An arm latch on a folding drone pulls the arm shut through an M4 stud of 0.7 mm pitch, and the stud's inner end needs an anchor that lets it swing through up to 50°. Two hollow lugs, bored 8.1 mm and reaching from 4 to 21 mm each side of the stud's axis, carry this anchor in walls about 4 mm thick. The pull is 2 kN when shut and 2.5 kN as the latch passes its dead centre, fertiliser spray gets in, and there are four latches on each of 20,000 drones a year.

A plain pin, 8 mm thick and 42 mm long, turns in the two lugs. The stud screws straight through its middle, so a single M4 cross thread anchors the stud, allows its length to be set and keeps the pin from sliding out. No head or circlip is needed.

That thread is also the weak section: it leaves a section modulus of only about 15 mm³. With each lug's reaction in its inner wall, 6 mm from the middle, 1,250 N × 6 mm gives about 510 MPa. Mild steel would bend, so the pin is 23MnB4 hardened to class 10.9, which yields at about 940 MPa.

At 80,000 a year the blanks are cut off and squared on a header, then cross-tapped while soft, hardened and ground. Chamfers of 0.3 mm help the pin into its bores, and a zinc-flake coat resists the spray.

CAD program (CadQuery, mm):

```python
"""Long latch pin."""

import cadquery as cq

PIN_D = 8
LUG_Z = 21

STUD_SEAT = cq.Workplane("YZ").circle(4 / 2).extrude(PIN_D, both=True)      # tapped through
half = LUG_Z

pin = (
    cq.Workplane("XY")
    .cylinder(2 * half, PIN_D / 2)
    .edges("%CIRCLE")
    .chamfer(0.3)
    .cut(STUD_SEAT)
)

result = pin
```
